Hips, knees and waist of a humanoid share one drive, nine per robot, 36,000 a year. Design its case.

z runs inward from the output face; sizes are diameters in mm.

- Limb: grips the case on 72, up to z = 28.5; behind that there is room for 78.5. A 4 mm pin enters 2.8 deep at z = 21, at 0°, ±42° or ±58°.
- A turning limb passes at z = 1.
- Output bearing: 66 outside, z = 5 to 13, held by an M68 × 0.5 ring in front.
- Ring gear: knurled, 63.1, z = 13.4 to 29; its back plate is 61.
- Stator: 74.95, z = 33.5 to 53.5, windings 2.5 longer at each end, bonded. A 2 mm post at 255° on a 68 circle sets its angle and reaches z = 29.3.
- End shield: 76.1, pressed in from z = 56.5.
- Rear cap starts at z = 60.
- Peak torque 120 N m; the motor's heat leaves through the case.

Everything inside is round and must share one axis, so the case is turned. Starting from 6061-T6 tube saves boring out the middle, and the alloy carries the motor's heat to the limb. It is anodised black.

The 72 mm front takes the limb's grip and the gear's reaction, and has 4.5 mm of wall over the ring gear. Five pin holes, 3.3 mm deep, serve all the places where the drive is used. Each has a flat floor, cut with a flat-bottomed drill, which leaves 1.2 mm of wall. A common drill's point, 1.23 mm longer, would come 0.03 mm through the wall and leave a pinhole and a burr in the gear's seat. Behind z = 28.5 the outside steps to 78 mm, which leaves 1.5 mm round the stator. That is thin, but the limb does not grip there.

The gear goes in from the front against a shoulder at z = 29, and the bearing follows against another at z = 13. The motor goes in from the rear. A 1 mm cone leads the stator into its 75 mm seat. A small hole in the inner shoulder takes the stator's post.

The front edge is at z = 1.5, half a millimetre behind the turning limb.

The part in CadQuery (millimetres):

```python
"""Large housing."""

import math
import cadquery as cq

LEAD_IN = 0.3


def polar(radius, angle):
    return radius * math.cos(math.radians(angle)), radius * math.sin(math.radians(angle))


NOSE_Z = 1.5  # the output face stands this far out of the housing
ROLLER_Z = 5
GEAR_PLATE = 1.5
END_WINDING = 2.5
SHIELD_RIM = 3.5
STATOR_LEAD = (0.2, 1)  # the cone at the mouth of the stator's seat, a side and long
POST, POST_ANGLE, POST_DEPTH = 2, 255, 1.2  # on the stator: it clocks housing and end shield, and carries the thermistor's pins
PIN_PLAY = 0.1
SQUARE_PIN, HIP_ROLL_PIN, KNEE_PIN = (0, 21), (58, 21), (42, 21)  # angle, z

od = 78
nose = 72  # diameter over the gears
roller = (50, 66, 8)  # crossed roller bearing: bore, outside, width
gears = 16  # length of the two planetary stages
stator = (75, 50, 20)  # outside, bore, stack
pin = (4, 8, 2.8)  # the seat's pin: diameter, length, how far it enters the housing
clocks = (SQUARE_PIN, HIP_ROLL_PIN, KNEE_PIN)

thread = roller[1] + 2
gear_od = roller[1] - 3
shield = stator[0] + 1
rim_circle = od - 10
gear_z = ROLLER_Z + roller[2]
plate_z = gear_z + gears
step_z = plate_z - 0.5
front_ball_z = plate_z + GEAR_PLATE
stack_z = front_ball_z + 0.5 + END_WINDING
shield_z = stack_z + stator[2] + END_WINDING + 0.5
board_z = shield_z + SHIELD_RIM


def turned(profile):
    """A body of revolution about Z from (diameter, z) points."""
    return (
        cq.Workplane("XZ")
        .polyline([(d / 2, z) for d, z in profile])
        .close()
        .revolve(360, (0, 0, 0), (0, 1, 0))
    )


c, seat, (ease, lead) = LEAD_IN, roller[1], STATOR_LEAD
outside = [
    (nose - 2 * c, NOSE_Z), (nose, NOSE_Z + c),
    (nose, step_z), (od - 2 * c, step_z), (od, step_z + c),
    (od, board_z),
]
inside = [
    (thread, NOSE_Z), (thread, ROLLER_Z + c),
    (seat + 2 * c, ROLLER_Z + c), (seat, ROLLER_Z + 2 * c), (seat, gear_z),
    (gear_od + 2 * c, gear_z), (gear_od, gear_z + c), (gear_od, plate_z),
    (gear_od - 1.8, plate_z), (gear_od - 1.8, front_ball_z),
    (stator[0] - 2, front_ball_z), (stator[0] - 2, stack_z),
    (stator[0], stack_z), (stator[0], shield_z - lead),
    (stator[0] + 2 * ease, shield_z), (shield, shield_z),
    (shield, board_z - c), (shield + 2 * c, board_z),
]
result = turned([*outside, *reversed(inside)])

# A pin's hole has a flat floor, as a drill's point would break into the ring gear's seat.
for clock_angle, z in clocks:
    for angle in sorted({clock_angle, -clock_angle}):
        x, y = polar(nose / 2, angle)
        pocket = (
            cq.Workplane(cq.Plane(origin=(x, y, z), xDir=(0, 0, 1), normal=(-x, -y, 0)))
            .circle((pin[0] + PIN_PLAY) / 2)
            .extrude(pin[2] + 0.5)
        )
        result = result.cut(pocket)

# the blind hole for the stator's post
d, depth = POST + PIN_PLAY, POST_DEPTH + 0.3
post_hole = turned([(0, 0), (d, 0), (d, -depth), (0, -depth - 0.3 * d)])
result = result.cut(post_hole.translate((*polar(rim_circle / 2, POST_ANGLE), front_ball_z)))
```
